A robot's battery, 31 kg, must not slide back out when the robot bumps something. It already rests against stops at its inner end. Your piece holds its outer end, and comes off whenever the battery is changed.

Measure from the middle of the battery's lower outer edge: x along that edge, y outward, z up, in mm. The battery has two M6 threads in its end face at x ±35, z 28. The floor plate under it has two M5 threads at x ±60, y 19. A frame stands at y 30.5; the battery goes in and out through its opening, which spans x ±140 and z -3 to 229. Side guides start at x ±126, and the battery's plug sits above z 180.

Take 300 N outward, a bump of 1 g. Workshop air, some coolant mist. We build 25 robots a year, with one each.

The two pairs of threads lie on faces at right angles, so an angle joins them directly. It is a 3 mm strip of S235, 150 long, laser-cut and bent once.

The upright leg is 42 high and takes the M6 screws in 6.6 mm holes. The foot is 29 deep, takes the M5 screws in slots, 5.5 wide and 8 long in y, and ends 1.5 mm short of the frame. All four screws can be reached from the opening.

The bump gives 300 N × 28 mm = 8,400 N mm. The weakest section is the foot at its two slots, 139 × 3 mm: 40 MPa. The foot pries on the M5 screws with a lever of at least 8.2 mm, when they lie at the outer ends of their slots, which is 510 N each and harmless.

The upright leg's holes are drilled after bending, so that their distance from the corner doesn't depend on the bend. Zinc plating suits a piece that is handled and unscrewed often.

Round holes in the foot would give the M5 screws only 0.25 mm of play in y, while the battery's length and its welded stops can easily put its end face 1 mm out, and then the screws would miss their threads. The slots allow 1.5 mm either way. At the outer end of that play the foot comes level with the frame, but it lies within the opening and touches nothing. The laser cuts the slots with the outline, before bending, as that play also takes up the few tenths by which a bend strays. Tightened to 5 N m, the two M5 screws press the foot down with about 10,000 N, and at a friction of 0.15 that holds 1,500 N against the bump's 300 N. A hand meets the edges at each change of battery, so they are broken by 0.3 mm before plating.

CAD program (FreeCAD, mm):

```python
"""Battery clamp, drawn in its place in the robot: the middle of the battery's lower outer edge lies at (0, 445, 133)."""

import math

import FreeCAD as App
import Part
from FreeCAD import Vector

CLEAR = {2: 2.4, 2.5: 2.9, 3: 3.4, 4: 4.5, 5: 5.5, 6: 6.6, 8: 9, 10: 11, 12: 13.5}
PLATE = 5
FLOOR_Z = 128
BATTERY_END = 445
CLAMP_SLOT = 8  # length in y, as the battery's end face can lie 1 mm out
BREAK = 0.3  # on the cut edges that a hand meets
SIDES = (1, -1)


def under_screws(y, pitch):
    return [Vector(side * pitch / 2, y, FLOOR_Z + PLATE) for side in SIDES]


CLAMP_SCREWS = under_screws(BATTERY_END + 19, 120)


def battery_screws(y):
    return [Vector(side * 35, y, FLOOR_Z + PLATE + 28) for side in SIDES]


def angle_section(a, b, t):
    """A bent strip: its legs run along +y and +z from the outside corner."""
    r = 2 * t  # outside radius; the inside one is t, about the same centre
    outer = r - r * math.sqrt(0.5)
    inner = r - t * math.sqrt(0.5)
    return Part.Face(Part.Wire([
        Part.LineSegment(Vector(0, r, 0), Vector(0, a, 0)).toShape(),
        Part.LineSegment(Vector(0, a, 0), Vector(0, a, t)).toShape(),
        Part.LineSegment(Vector(0, a, t), Vector(0, r, t)).toShape(),
        Part.Arc(Vector(0, r, t), Vector(0, inner, inner), Vector(0, t, r)).toShape(),
        Part.LineSegment(Vector(0, t, r), Vector(0, t, b)).toShape(),
        Part.LineSegment(Vector(0, t, b), Vector(0, 0, b)).toShape(),
        Part.LineSegment(Vector(0, 0, b), Vector(0, 0, r)).toShape(),
        Part.Arc(Vector(0, 0, r), Vector(0, outer, outer), Vector(0, r, 0)).toShape(),
    ]))


def slot_cutter(length, width, depth):
    """A slot along y, centred on the origin and rising from z = 0."""
    r = width / 2
    h = length / 2 - r
    outline = Part.Wire([
        Part.LineSegment(Vector(r, -h, 0), Vector(r, h, 0)).toShape(),
        Part.Arc(Vector(r, h, 0), Vector(0, h + r, 0), Vector(-r, h, 0)).toShape(),
        Part.LineSegment(Vector(-r, h, 0), Vector(-r, -h, 0)).toShape(),
        Part.Arc(Vector(-r, -h, 0), Vector(0, -h - r, 0), Vector(r, -h, 0)).toShape(),
    ])
    return Part.Face(outline).extrude(Vector(0, 0, depth))


def make_battery_clamp():
    section = angle_section(29, 42, 3).translated(Vector(-75, BATTERY_END, FLOOR_Z + PLATE))
    part = section.extrude(Vector(150, 0, 0))

    slot = slot_cutter(CLAMP_SLOT, CLEAR[5], 3)
    for at in CLAMP_SCREWS:
        part = part.cut(slot.translated(at))
    for at in battery_screws(BATTERY_END + 3):
        part = part.cut(Part.makeCylinder(CLEAR[6] / 2, 3, at, Vector(0, -1, 0)))

    # the strip's two ends, the foot's tip and the leg's top
    box = part.Solids[0].BoundBox
    tip = BATTERY_END + 29
    top = FLOOR_Z + PLATE + 42
    rims = []
    for edge in part.Edges:
        c = edge.CenterOfMass
        if abs(c.x) > 75 - 1e-3 or c.y > tip - 1e-3 or c.z > top - 1e-3:
            rims.append(edge)
    return part.makeChamfer(BREAK, rims)


result = make_battery_clamp()
Part.show(result)
```
